Each wheel of a four-wheeled combat robot sits overhung on a live axle. Four are needed, all alike.

From the inner end, these parts of 17 mm bore sit on it: a bearing 6003 at 0 to 10 mm; a chain sprocket at 67 to 81; a loose ring to 85; a second 6003 at 85 to 95; another ring to 99; a second sprocket or a spacer at 99 to 111; the wheel hub at 111 to 164. A cap on the hub's outer end is drawn inward by an M8 x 20 screw and must clamp everything from the first sprocket outward. The bearings' inner rings are 22.8 mm across.

The first sprocket takes a key 5 x 5 x 12 centred at 74; one key 5 x 5 x 40 centred at 120 serves second sprocket and hub.

The wheel's middle is at 142. Worst loads are 508 N on one wheel and 16 N m of torque, with knocks. Save mass where you can.

At the outer bearing's middle, 508 N acts 52 mm away and gives 26 N m. A solid 17 mm shaft sees about 55 MPa there. Knocks are many times harder, so I use 42CrMo4, toughened to about 32 HRC.

The clamped stack needs something to pull against, so a 21 mm collar fills the space from 10 to 67 mm. Its inner shoulder meets only the bearing's inner ring. The shaft ends at 163, 1 mm short of the hub, so that the cap presses on the hub and not on the shaft.

The bearing seats are ground to 17.01 for a tight fit. From 95 mm outward the shaft is 16.98, and the hub slides on by hand. The two keyseats are 3 mm deep.

An 11 mm bore runs 60 mm in from the inner end, mostly under the collar, where stress is low. It saves about 45 g an axle. The blank is drilled, turned on a centre, milled for the keys and hardened; then all seats are ground in line.

CAD program (CadQuery, mm):

```python
"""Axle."""

import math
import cadquery as cq

PITCH = {3: 0.5, 4: 0.7, 5: 0.8, 6: 1.0, 8: 1.25}
LEAD_IN = 0.5
SLIDING = 0.02  # play of a hub on its shaft
JOURNAL_PRESS = 0.01
CONE_X = 209
CONE_PILOT = 2
RAIL_T, INNER_X, OUTER_X = 10, 38, 127
BAY_X = INNER_X + RAIL_T
AXLE_D = 17
COLLAR_D = 21
BEARING_W = 10
SEAT_DEPTH = 8
RING_L = 4
AXLE_SPROCKET_L = 14
INNER_BEARING_X = BAY_X - SEAT_DEPTH
OUTER_BEARING_X = OUTER_X + SEAT_DEPTH - BEARING_W
AXLE_SPROCKET_X = OUTER_BEARING_X - RING_L - AXLE_SPROCKET_L
DRIVE_SPROCKET_X = OUTER_BEARING_X + BEARING_W + RING_L
HUB_CAP_T = 3
HUB_CAP_X = CONE_X - CONE_PILOT - HUB_CAP_T
AXLE_L, AXLE_THREAD, AXLE_BORE, AXLE_BORE_L = HUB_CAP_X - 1 - INNER_BEARING_X, 18, 11, 60
KEY_W = 5
KEY_SINK = 3
SHORT_KEY, LONG_KEY = 12, 40
SHORT_KEY_X, LONG_KEY_X = AXLE_SPROCKET_X + AXLE_SPROCKET_L / 2, DRIVE_SPROCKET_X + 1 + LONG_KEY / 2


def turned(outline):
    """A solid of revolution about z from (radius, z) corners."""
    return cq.Workplane("XZ").polyline(outline).close().revolve(360, (0, 0), (0, 1))


def tapped_hole(d, depth):
    """A blind thread, with its tap drill three pitches deeper."""
    core, bottom = round(d - PITCH[d], 1) / 2, depth + 3 * PITCH[d]
    return turned([(0, 0), (d / 2, 0), (d / 2, -depth), (core, -depth), (core, -bottom), (0, -bottom - core * math.tan(math.radians(31)))])


def keyseat(width, length, floor, at):
    """A round-ended seat on the +x side of a shaft along z."""
    plane = cq.Plane(origin=(floor, 0, at), xDir=(0, 0, 1), normal=(1, 0, 0))
    return cq.Workplane(plane).slot2D(length, width).extrude(width)


def axle_steps():
    """(diameter, from, to) along the axle from its inner end."""
    collar, seat = AXLE_SPROCKET_X - INNER_BEARING_X, OUTER_BEARING_X - INNER_BEARING_X
    journal = AXLE_D + JOURNAL_PRESS
    return [(journal, 0, BEARING_W), (COLLAR_D, BEARING_W, collar), (journal, collar, seat + BEARING_W), (AXLE_D - SLIDING, seat + BEARING_W, AXLE_L)]


corners = [(d / 2, z) for d, z0, z1 in axle_steps() for z in (z0, z1)]
# 17 k6 for the 6003 bearings; the axle sprocket (H7) is tapped on, keyed, and clamped by the axle screw
axle = turned([(0, 0), *corners, (0, AXLE_L)]).edges("<Z or >Z").chamfer(LEAD_IN)
for length, x in ((SHORT_KEY, SHORT_KEY_X), (LONG_KEY, LONG_KEY_X)):
    axle = axle.cut(keyseat(KEY_W, length, AXLE_D / 2 - KEY_SINK, x - INNER_BEARING_X))
axle = axle.cut(tapped_hole(8, AXLE_THREAD).translate((0, 0, AXLE_L)))
axle = axle.cut(turned([(0, 0), (AXLE_BORE / 2 + LEAD_IN, 0), (AXLE_BORE / 2, LEAD_IN), (AXLE_BORE / 2, AXLE_BORE_L), (0, AXLE_BORE_L + 0.3 * AXLE_BORE)]))

result = axle
```
